Where a 35 kV cable's outer screen is cut off, the field crowds at the edge. Please design the earthed part that spreads it.

The cable is 40 to 43 mm over its insulation. The part sits in a leg with a 60 mm bore; all positions are from the leg's mouth. An insulating rubber sleeve with a 36 mm bore and 62 mm outside is moulded over it afterwards. That sleeve must cover it from 12 mm inwards, by 2.5 mm or more. Live parts begin at 116 mm, and your part must end at least 60 mm short of them.

The fitter slides it over the cable, must feel when it has reached the cut edge, and then packs mastic into the mouth against water. It carries charging current only, but sees 200 kV impulses. Yearly need: 20,000.

The part takes earth potential from the cable's screen by gripping it, so it is conductive EPDM, moulded on a mandrel.

Behind the entry funnel the bore is 38 mm and lies on the cable's screen. At 20 mm it steps down to 36 mm, and this 1 mm step stops on the cut edge. For 10 mm more the part lies on the bare insulation, which takes the edge out of the strong field.

Only then does it flare, tangentially through a 30 mm bend and at 30°, out to 56 mm across. The rim is rounded to 2.5 mm and ends at about 48.5 mm, some 68 short of the live parts. The 62 mm sleeve covers it by 3 mm.

The tail fills the leg's first 12 mm at 62 mm across, with a funnel 56 mm wide and 7 deep that leads the cable in and takes the mastic. Gate and parting line lie at the tail, outside the field, so flare and rim have no seam.

CAD program (OpenSCAD, mm):

```openscad
// Stress cone.

$fn = 96;

BORE_R = 30;
ADAPTER_R = BORE_R + 1;
CABLE_R = 18;
TAIL_L = 12;
TAIL_EDGE = 1;
FUNNEL_R = 28;  // the funnel leads the cable in and takes the mastic
FUNNEL_L = 7;
TAIL_BORE_R = CABLE_R + 1;
OVERLAP = 20;  // the step stops on the cut edge of the cable's screen
BRIDGE = 10;  // the stress cone lies on the cable's insulation for this length past the cut
FLARE_R = 28;
FLARE_ANGLE = 30;
FLARE_BEND = 30;
FLARE_RIM = 2.5;

knee = OVERLAP + BRIDGE + FLARE_BEND * tan(FLARE_ANGLE / 2);
peak = knee + (FLARE_R - CABLE_R) / tan(FLARE_ANGLE);

function xy(corner) = [corner[0], corner[1]];
function unit(v) = v / norm(v);

// The arc of radius r that rounds corner b between its neighbours a and c.
function arc(a, b, c, r, steps = 12) =
    let (
        u = unit(a - b),
        v = unit(c - b),
        half = acos(u * v) / 2,
        centre = b + unit(u + v) * r / sin(half),
        from = b + u * r / tan(half) - centre,
        start = atan2(from[1], from[0]),
        sweep = -sign(cross(u, v)) * (180 - 2 * half)
    )
    [for (i = [0 : steps])
        let (angle = start + sweep * i / steps)
        centre + r * [cos(angle), sin(angle)]];

// A polygon through its corners; a third number is the radius of that corner.
module profile(corners) {
    n = len(corners);
    polygon([
        for (i = [0 : n - 1])
            let (b = corners[i])
            each len(b) > 2
                ? arc(xy(corners[(i + n - 1) % n]), xy(b), xy(corners[(i + 1) % n]), b[2])
                : [b]
    ]);
}

rotate_extrude()
    profile([
        [FUNNEL_R, 0, 1],
        [ADAPTER_R, 0, TAIL_EDGE],
        [ADAPTER_R, TAIL_L],
        [FLARE_R, TAIL_L, 1],
        [FLARE_R, peak, FLARE_RIM],
        [CABLE_R, knee, FLARE_BEND],
        [CABLE_R, OVERLAP],
        [TAIL_BORE_R, OVERLAP],
        [TAIL_BORE_R, FUNNEL_L, 4]
    ]);
```
